Between a centrifuge's deck, its lid and the bowl below runs a round gap that must be sealed against splashes. One ring per machine, 3,000 a year.

Datum: the spin axis and the deck's top face.

- The deck is 3 mm thick with a 232 mm hole. The housing under it is open to 242 mm, but from 4.5 mm below the deck's top downward six fins that centre the bowl reach in to 234.6 mm.
- The shut lid's flat underside is 2.6 mm above the deck. The lid is closed with one hand, so the seal must be soft.
- The bowl's rim is 6.7 mm below the deck's top. Its inner radius is 114 mm there and shrinks by 1° going down. Its height can be a little off.
- A rotor 209 mm across lifts out through the ring.
- Fitted by hand without glue; wiped with 70% ethanol.

Three seals at three heights can be one rubber section. EPDM stands ethanol, and compression moulding with a split ring forms the groove and the bead.

The groove is 2.6 mm wide for the 3 mm deck, and its root is 0.5 mm larger in radius than the hole. It therefore grips on three sides, with flanges reaching 3.5 mm over the deck. The ring is folded into the hole and worked onto the edge.

Towards the lid a slim lip leans inward and stands 3.4 mm high when free. The lid bends it by 0.8 mm. Bending takes far less force than squeezing a solid ring.

Towards the bowl hangs a skirt 1.5 mm thick, with a bead of 114.8 mm radius. The wall there is at 113.9 mm, so the bead is pressed by 0.9 mm. Since it seals against the side wall and not the rim's top, a small error in height does no harm.

The lip's opening is 216.6 mm, which lets the rotor through.

The model, in OpenSCAD:

```openscad
// Gasket. Its groove grips the deck's edge, the lid's underside (LINER_Z) bends its lip, and its skirt hangs in the bowl and seals there on a bead, even if the bowl's height is a little off.
// Heights count from the bench: the deck's top face is at z = 189.

$fn = 360;

WALL = 3;
LEDGE = 186;
DECK = 189;
MOUTH_R = 116;
LIP_BEND = 0.8;
LINER_Z = 191.6;
BOWL_R = 117;
BOWL_TOP = 182.3;

neck = MOUTH_R - 2.5;
skirt = MOUTH_R - 4.5;
outer = MOUTH_R + 3.5;
root = MOUTH_R + 0.5;
under = LEDGE - 1.2;
bead = BOWL_TOP - 5;
lip = LINER_Z + LIP_BEND;
nip = 0.2;

rotate_extrude()
    polygon([
        [skirt, bead - 4],
        [skirt + 0.8, bead - 4],
        [BOWL_R - WALL + LIP_BEND, bead],
        [skirt + 1.5, bead + 2.5],
        [skirt + 1.5, under],
        [outer, under],
        [outer, LEDGE + nip],
        [root, LEDGE + nip],
        [root, DECK - nip],
        [outer, DECK - nip],
        [outer, DECK + 1.2],
        [neck + 0.5, DECK + 1.2],
        [neck, DECK],
        [neck - 4.8, lip],
        [neck - 5.2, lip - 0.6],
        [skirt, DECK]
    ]);
```
